Two inductive switches tell a water cannon that its barrel has reached the end of its tilt. They need something on the barrel to see.

What is fixed, measured from the tilt axis:
- The switches are 5 mm across and sense steel at up to 1.5 mm. They stand opposite each other, one straight above the axis and one straight below, each 22 mm out.
- Their faces are 2.8 mm from the seat on the barrel.
- The seat is round, 24 mm across and centred on the axis, with two M4 threads 6 mm either side of the centre.
- The barrel swings 120°. At mid-travel the line through the threads is level.
- One switch must respond at each end of travel, and neither in between.

The part sees road dirt and spray but no load. We need 1,500 a year.

An inductive switch sees mild steel best, so this is a flat piece of S235, laser cut and painted. At 2 mm thick it leaves a 0.8 mm gap to the switches, about half their range.

The shape follows from the angles. Each switch is 90° from the vane's mid position and the barrel moves 60° either way, so an edge has to lie about 30° from the vane's centre line at 22 mm radius. A tongue that narrows from a 24 mm round hub to about 20 mm near its tip, at a 30 mm outer radius, puts it at 29°. One edge then comes under a switch at each end, and both switches are clear at mid-travel.

Two 4.5 mm holes lie on the centre line, so the vane cannot turn on its seat. Button heads there reach less than 10 mm from the axis and pass well inside the switches, whose nearest edge is at 19.5 mm. The holes also take the vane half a turn round, which would swap the two switches. Fit it with the tongue pointing back, away from the nozzle, at mid-travel; the lower switch then marks the barrel's highest position.

CAD program (build123d, mm):

```python
"""Tilt vane."""

import math
from build123d import *

def sin(degrees):
    return math.sin(math.radians(degrees))


def cos(degrees):
    return math.cos(math.radians(degrees))


def polar(radius, angle, centre=(0, 0)):
    return centre[0] + radius * cos(angle), centre[1] + radius * sin(angle)


CLEAR = {3: 3.4, 4: 4.5, 5: 5.5, 6: 6.6}
VANE_T = 2
VANE_R = 30
VANE_HUB = 12
VANE_HALF = 17
VANE_SCREWS = 6


def belt_round(circles):
    """The face that a taut band encloses round circles (x, y, radius), given anticlockwise."""
    normals = [math.degrees(math.atan2(b[1] - a[1], b[0] - a[0]) - math.acos((a[2] - b[2]) / math.dist(a[:2], b[:2]))) for a, b in zip(circles, circles[1:] + circles[:1])]
    with BuildSketch(mode=Mode.PRIVATE) as sketch:
        with BuildLine():
            for k, (c, after) in enumerate(zip(circles, circles[1:] + circles[:1])):
                CenterArc(c[:2], c[2], normals[k - 1], (normals[k] - normals[k - 1]) % 360)
                Line(polar(c[2], normals[k], c), polar(after[2], normals[k], after))
        make_face()
    face = sketch.sketch.face()
    return face if face.normal_at().Z > 0 else -face


VANE_SHAPE = [(0, 0, VANE_HUB), *[(*polar(VANE_R - 2, a), 2) for a in (-VANE_HALF, 0, VANE_HALF)]]  # an edge comes under a switch at each end of the range

with BuildPart() as vane:
    extrude(belt_round(VANE_SHAPE), VANE_T)
    with Locations((VANE_SCREWS, 0), (-VANE_SCREWS, 0)):
        Hole(CLEAR[4] / 2)

result = vane.part
```
